- Rear half of the soft skin on a giant wasp's moving head.
- Datum: centre of the neck face at the back; distances forward, sideways and up.
- It meets the face half on a flat plane 155 mm forward. The skull there is 406 mm wide and reaches 196 mm up and 238 mm down.
- A flexible neck cover is bonded to the neck face, on a ring from 179 to 217 mm across.
- The head's frame is finished first. Its neck end, a block 72 mm wide and 50 mm high, must pass through this part as it slides on from behind.
- A 6 mm steel hoop, 140 mm forward, carries the skin. A 5 mm rib comes to 43.5 mm from the neck face.
- Each eye is a 200 × 248 mm oval with a flat flange 24 mm wide, centred 143 mm out, 197 mm forward and 31 mm up. It faces sideways, turned 33° forward and 8° up.
- Rain, sun, touching hands. 20 a year.

A head that visitors touch wants a soft skin that keeps its own shape. I mould it in foam as one open shell and coat it with silicone. The wall is about 30 mm at the parting, which gives a broad face to glue to the other half. At the neck it is 38 mm, still clear of the rib at 43.5.

The neck face is 220 mm across, just wider than the cover's 217 mm ring. The hole in it is 104 mm: the block's diagonal is 88 mm, so it passes with 8 mm to spare all round.

Each eye straddles the parting, so this half carries the rear part of its seat. The seat is 1 mm larger than the eye all round. Behind it a window, 30 mm smaller all round, leaves a land for the flange and a way in to the mechanism. At the eye's lower rear edge the skull curves away from the seat's plane: the outer 6 mm or so of the flange stands up to 5 mm off the skin, and that wedge must be filled with silicone when the eye is bonded. The seats face sideways, so slides in the mould form them.

The model, in CadQuery:

```python
"""Nape skin. The centre of the neck face lies at (0, -130, 795); x is the wasp's left, forward is -y and up is +z."""

from math import cos, hypot, radians, sin
import cadquery as cq

Y, Z = cq.Vector(0, 1, 0), cq.Vector(0, 0, 1)
SIDES = (1, -1)  # left, right


def polar(radius, angle):
    return cq.Vector(radius * cos(radians(angle)), radius * sin(radians(angle)), 0)


NECK = cq.Vector(0, 20, 795)  # where the turn and nod axes cross
NECK_R = 110
NECK_FACES = (-130, -68)
NAPE_HOLE = 52
DRAIN_D = 8
HEAD_SPLIT = -285
SKULL = [
    (-424, 30, 740, 815, 785, 2, 2), (-414, 92, 665, 872, 795, 2.1, 1.9), (-390, 142, 608, 920, 808, 2.2, 1.8), (-345, 184, 570, 965, 820, 2.3, 1.8),
    (HEAD_SPLIT, 203, 557, 991, 825, 2.3, 1.8), (-225, 193, 577, 983, 822, 2.3, 1.8), (-175, 158, 622, 950, 812, 2.2, 1.9), (-142, 105, 685, 900, 800, 2, 2), (-132, 50, 745, 845, 795, 2, 2),
]
SKULL_ROOM = [
    (-394, 50, 715, 845, 790, 2, 2), (-378, 108, 645, 890, 805, 2.2, 1.9), (-340, 154, 602, 932, 818, 2.2, 1.9), (HEAD_SPLIT, 173, 588, 961, 825, 2.2, 1.9),
    (-230, 164, 606, 953, 822, 2.2, 1.9), (-188, 132, 650, 922, 812, 2.1, 2), (-168, 80, 715, 875, 800, 2, 2),
]
EYE_AT, EYE_OUT, EYE_UP = cq.Vector(143, -327, 826), 33, 8  # middle of its rim; it looks so many degrees forward of +x, and up
EYE_HALF_W = 100
EYE_HALF_H = 124
EYE_SEAT = 30
JAW_PIVOT = cq.Vector(75, -311, 655)
CHEEK_BALL = 78
CHEEK_ROOM = 48


def sided(v, side):
    """A point or direction of the left side (1) on the right (-1)."""
    return cq.Vector(side * v.x, v.y, v.z)


def blend(keys, rows, key):
    """The row at key, on curves that pass through the given rows and never overshoot them."""
    rates = [[(v - u) / (kb - ka) for u, v in zip(a, b)] for a, b, ka, kb in zip(rows, rows[1:], keys, keys[1:])]
    slopes = [rates[0], *([2 * p * q / (p + q) if p * q > 0 else 0 for p, q in zip(a, b)] for a, b in zip(rates, rates[1:])), rates[-1]]
    k = max(i for i in range(len(rates)) if i == 0 or keys[i] <= key)
    h = keys[k + 1] - keys[k]
    t = (key - keys[k]) / h
    return [(1 + 2 * t) * (1 - t) ** 2 * a + t * (1 - t) ** 2 * h * p + t * t * (3 - 2 * t) * b + t * t * (t - 1) * h * q for a, b, p, q in zip(rows[k], rows[k + 1], slopes[k], slopes[k + 1])]


def even(rows, count):
    """Rows at even steps along the surface: a loft through uneven sections bulges."""
    run = [0]
    for a, b in zip(rows, rows[1:]):
        run.append(run[-1] + hypot(b[0] - a[0], max(abs(v - u) for u, v in zip(a[1:4], b[1:4]))))
    return [blend(run, rows, run[-1] * k / (count - 1)) for k in range(count)]


def closed_curve(points):
    return cq.Wire.assembleEdges([cq.Edge.makeSpline(points, periodic=True, parameters=list(range(len(points) + 1)))])


def oval(workplane, half_x, half_y):
    points = [(half_x * way.x, half_y * way.y) for way in (polar(1, 30 * k) for k in range(12))]
    return workplane.spline(points, periodic=True, parameters=list(range(len(points) + 1)), makeWire=True)


def trunk(rows, count=16, seam=180):
    """A smooth solid along y. Rows: y, half width, bottom, top, height of the widest line, fullness above and below it (2 is an ellipse)."""
    sections = []
    for y, half, low, high, mid, above, below in even(rows, count):
        points = []
        for k in range(24):
            way = polar(1, seam + 15 * k)
            depth, n = (high - mid, above) if way.y > 0 else (mid - low, below)
            r = (abs(way.x) ** n + abs(way.y) ** n) ** (-1 / n)
            points.append(cq.Vector(half * r * way.x, y, mid + depth * r * way.y))
        sections.append(closed_curve(points))
    return cq.Workplane(obj=cq.Solid.makeLoft(sections))


def head_form():
    form = trunk(SKULL, 18, seam=270)
    for side in SIDES:
        form = form.union(cq.Workplane(cq.Plane(sided(JAW_PIVOT, side), Z, Y)).sphere(CHEEK_BALL))
    return form.union(cq.Workplane(obj=cq.Solid.makeCone(NECK_R, NECK_R + 10, 50, cq.Vector(0, NECK_FACES[0], NECK.z), Y * -1)))


def head_room():
    room = trunk(SKULL_ROOM, 14, seam=90)
    for side in SIDES:
        start = sided(JAW_PIVOT, side) - Y * 25
        room = room.union(cq.Workplane("XZ", origin=start.toTuple()).circle(CHEEK_ROOM).extrude(-60))
    return room


def eye_plane(side):
    out = sided(polar(cos(radians(EYE_UP)), -EYE_OUT) + Z * sin(radians(EYE_UP)), side)
    return cq.Plane(sided(EYE_AT, side), Z.cross(out), out)


def eye_pocket(side):
    """The eye's seat, and the window in it through which the head's drives are reached."""
    plane = eye_plane(side)
    seat = oval(cq.Workplane(plane), EYE_HALF_W + 1, EYE_HALF_H + 1).extrude(250)
    window = oval(cq.Workplane(plane).workplane(offset=10), EYE_HALF_W - EYE_SEAT, EYE_HALF_H - EYE_SEAT).extrude(-55)
    return seat.union(window)


back = cq.Workplane("XZ", origin=(0, HEAD_SPLIT, NECK.z)).rect(600, 600).extrude(-200)
nape_hole = cq.Workplane("XZ", origin=(0, -200, NECK.z)).circle(NAPE_HOLE).extrude(-250)
drain = cq.Workplane("XY", origin=(0, HEAD_SPLIT, 520)).circle(DRAIN_D / 2).extrude(100)

skin = head_form().intersect(back).cut(head_room()).cut(nape_hole).cut(drain)
for side in SIDES:
    skin = skin.cut(eye_pocket(side))

result = skin
```
